- Covers the charging socket's opening in the side of an airport tow tractor. Staff open it by hand every day, outdoors, in rain.
- Datum: the vertical hinge pin, at the opening's mid-height.
- The opening runs from 40 to 145 mm behind the pin and 50 mm up and down.
- The wall's outer face lies 8 mm inboard of the pin. The hinge leaf leaves 3 mm between itself and the wall.
- The leaf has two holes for M5, 16 mm behind the pin and 28 mm above and below the datum. The wall has clearance for nuts there.
- The hinge barrel is 11 mm across. The hinge holds by 1.5 Nm of friction and opens 110°.
- A bonded finger pull, 40 × 54 mm, must not sit over the opening.
- 150 a year.

The hinge leaves 3 mm, so the flap is a flat 2.5 mm plate that lies against the wall. It carries nothing but knocks and a hand's pull, and S235 does that. Laser cutting gives outline and holes in one go; tumbling takes off the sharp edges before paint. A 3 mm plate would leave no room for that paint: 0.08 mm on each face makes it 3.16 mm thick, its edge 8 mm behind the pin meets the wall first, and the free edge stays nearly 4 mm open (0.16 / 8 × 192). At 2.5 mm the painted flap is 2.66 mm thick. That leaves 0.34 mm at the hinge, and the free edge closes on the wall.

The plate is 192 × 130 mm. It starts 8 mm behind the pin, which clears the barrel by 2.5 mm, and ends 200 mm behind it. That leaves a strip of 55 mm beyond the opening, where the 40 mm finger pull sits on backed metal. Above and below, it overlaps the opening by 15 mm. Two 5.5 mm holes match the leaf, and the corners have R10 because people brush past.

There is no seal, so the flap sheds rain but does not keep out a water jet. The socket behind it has to stand damp.

The part in CadQuery (millimetres):

```python
"""Charge flap, drawn in its place on the tractor: x forward, y left, z up from the ground under the rear axle.
The brief's datum on the hinge pin is at (1320, -688, 765)."""

import cadquery as cq

HALF = 680
FLAP = (1120, 1312, 700, 830)
FLAP_HINGE = (1320, 765)
FLAP_T, LEAF_GAP = 2.5, 3  # the plate, and what the hinge leaf leaves to the wall: the rest is for paint

FLAP_LEAVES = [(FLAP_HINGE[0] - 16, FLAP_HINGE[1] + z) for z in (-28, 28)]

x0, x1, z0, z1 = FLAP

result = (
    cq.Workplane("XZ", origin=(0, -HALF - LEAF_GAP + FLAP_T, 0))
    .center((x0 + x1) / 2, (z0 + z1) / 2)
    .rect(x1 - x0, z1 - z0)
    .extrude(FLAP_T)  # its outer face lies on the leaf
    .edges("|Y")
    .fillet(10)
    .faces("<Y")
    .workplane(origin=(0, 0, 0))
    .pushPoints(FLAP_LEAVES)
    .hole(5.5)
)
```
